Round a robot's neck there's an opening in the chest cover, and something has to close it neatly while the head nods.

Heights are from the top of the neck's support plate; positions are from the servo's axis. The servo with its horns is 48 mm wide and reaches 17 mm forward and back. Leads rise 27 mm behind the axis. The chest opening is 115.2 mm wide in front, begins 26.6 mm in front of the axis with 36 mm corners, and widens to 118.4 mm at a rear cover 49.7 mm behind it. Its front rim is 6 mm above the plate. The chest cover slides in from the front once the collar is on, and a rib inside it, 7 mm above the plate at its top, passes under the collar. The tilting parts come down to 36 mm above the plate. Two ST2.9 screws come up through the plate at ±34 mm, 28 mm behind the axis, and stand 8 mm above it.

It is lowered over the fitted servo, carries no load, and must look tidy. One a robot, so 100 a year.

A hundred a year does not pay for a mould, and nothing loads the piece, so it is printed in ABS. It is a low cap, 114 mm wide, which leaves 0.6 mm to the chest's opening in front and 0.6 to 2.2 mm at the sides. Its top is 33 mm above the plate, 3 mm under the tilting parts.

The hole in the top is 49 mm wide, so that the cap slips over the servo's horns, and runs back far enough for the leads. The skirt is 3 mm thick and starts 8 mm above the plate, so that the chest's rib passes 1 mm below. That is 2 mm above the opening's front rim, so a slit shows there, but no wider than the widest gap at the sides. A skirt that started at 9 mm would leave 3 mm, wider than any of them. Two 8 mm posts carry the cap. Their 2.3 mm holes are 10 mm deep for the screws, which come from below and stay hidden.

The top is 8 mm thick because its outer edge is rounded to 14 mm: even so, only 1.5 mm of wall remains at the inner corner.

The part in build123d (millimetres):

```python
"""Neck collar. The support plate's top is z = 1490 and the servo's axis is at y = -50; the robot's front is -y."""

import math
from functools import cache
from build123d import *

NECK_Y = -50
ADD = Mode.ADD
CUT = Mode.SUBTRACT
X, Y, Z = Vector(1, 0, 0), Vector(0, 1, 0), Vector(0, 0, 1)
WAYS = {"X": X, "Y": Y, "Z": Z}


def across(axis, at):
    """The sketch plane square to an axis; its coordinates are the other two, in the order x, y, z."""
    return {"X": Plane.YZ.offset(at), "Y": Plane.XZ.offset(-at), "Z": Plane.XY.offset(at)}[axis]


def pairs(*points):
    """Each point and its mirror image."""
    return [(side * u, v) for u, v in points for side in (1, -1)]


def symmetric(*half):
    return [*half, *((-p[0], *p[1:]) for p in reversed(half))]


def rectangle(u0, u1, v0, v1, r=0):
    return [(u0, v0, r), (u1, v0, r), (u1, v1, r), (u0, v1, r)]


def joined(corners):
    """The face inside corners given as (start, middle of the arc or None, end)."""
    edges = []
    for (a, middle, b), after in zip(corners, corners[1:] + corners[:1]):
        if (b - a).length > 1e-6:
            edges.append(Edge.make_three_point_arc(a, middle, b) if middle is not None else Edge.make_line(a, b))
        if (after[0] - b).length > 1e-6:
            edges.append(Edge.make_line(b, after[0]))
    return Face(Wire(edges))


def outline(points):
    """A face through corners (u, v) or (u, v, radius)."""
    corners = []
    for before, here, after in zip(points[-1:] + points[:-1], points, points[1:] + points[:1]):
        p, r = Vector(*here[:2]), here[2] if len(here) > 2 else 0
        a, b = (Vector(*before[:2]) - p).normalized(), (Vector(*after[:2]) - p).normalized()
        half = math.radians(a.get_angle(b)) / 2
        run = r / math.tan(half) if r > 0 else -r
        corners.append((p + a * run, p + (a + b).normalized() * (r / math.sin(half) - r) if r > 0 else None, p + b * run))
    return joined(corners)


def prism(axis, start, end, shape, mode=ADD):
    """Sketches a shape square to an axis and extrudes it from start to end."""
    with BuildSketch(across(axis, start)) as sketch:
        add(outline(shape) if isinstance(shape, list) else shape)
    extrude(sketch.sketch, amount=end - start, dir=WAYS[axis], mode=mode)


def rods(axis, start, end, d, centres=((0, 0),), mode=ADD):
    with BuildSketch(across(axis, start)) as sketch:
        with Locations(*centres):
            Circle(d / 2)
    extrude(sketch.sketch, amount=end - start, dir=WAYS[axis], mode=mode)


def spots(face, at, points):
    """Places for holes and screws on a face that looks along "+X", "-Z" and so on; each has its z out of the face."""
    out = WAYS[face[1]] * (1 if face[0] == "+" else -1)
    return [Plane(across(face[1], at).from_local_coords(p[:2]), z_dir=out).location for p in points]


def hole(places, profile):
    tool = Solid.revolve(Plane.XZ * outline([(0, profile[0][1]), *profile, (0, profile[-1][1])]), 360, Axis.Z)
    add([p * tool for p in places], mode=CUT)


def drill(places, d, depth, above=0):
    hole(places, [(d / 2, above), (d / 2, -depth)])


PITCH_SERVO = (33.5, 58.5, 44, 13.75)
HORN_RISE = 2
CHEEK_X = PITCH_SERVO[2] / 2 + HORN_RISE
BACK_TOP = 1482
NECK_MOUNT_T = 8
COLLAR_SCREWS = pairs((34, -22))
COLLAR_HALF, COLLAR_FRONT, COLLAR_TOP = 57, -76, 1523


@cache
def make_neck_collar():
    foot = BACK_TOP + NECK_MOUNT_T
    with BuildPart() as part:
        prism("Z", foot + 8, COLLAR_TOP, symmetric((COLLAR_HALF, COLLAR_FRONT, 36), (COLLAR_HALF, -0.5)))  # 1 above the chest's rib
        fillet(part.edges().group_by(Axis.Z)[-1].sort_by(Axis.Y)[:-1], 14)
        prism("Z", foot, COLLAR_TOP - 8, symmetric((COLLAR_HALF - 3, COLLAR_FRONT + 3, 33), (COLLAR_HALF - 3, -3.5)), CUT)
        rods("Z", foot, COLLAR_TOP - 7, 8, COLLAR_SCREWS)
        prism("Z", foot, COLLAR_TOP, rectangle(-CHEEK_X - 0.5, CHEEK_X + 0.5, NECK_Y - 17.5, -14, 3), CUT)
        drill(spots("-Z", foot, COLLAR_SCREWS), 2.3, 10)
    return part.part


result = make_neck_collar()
```
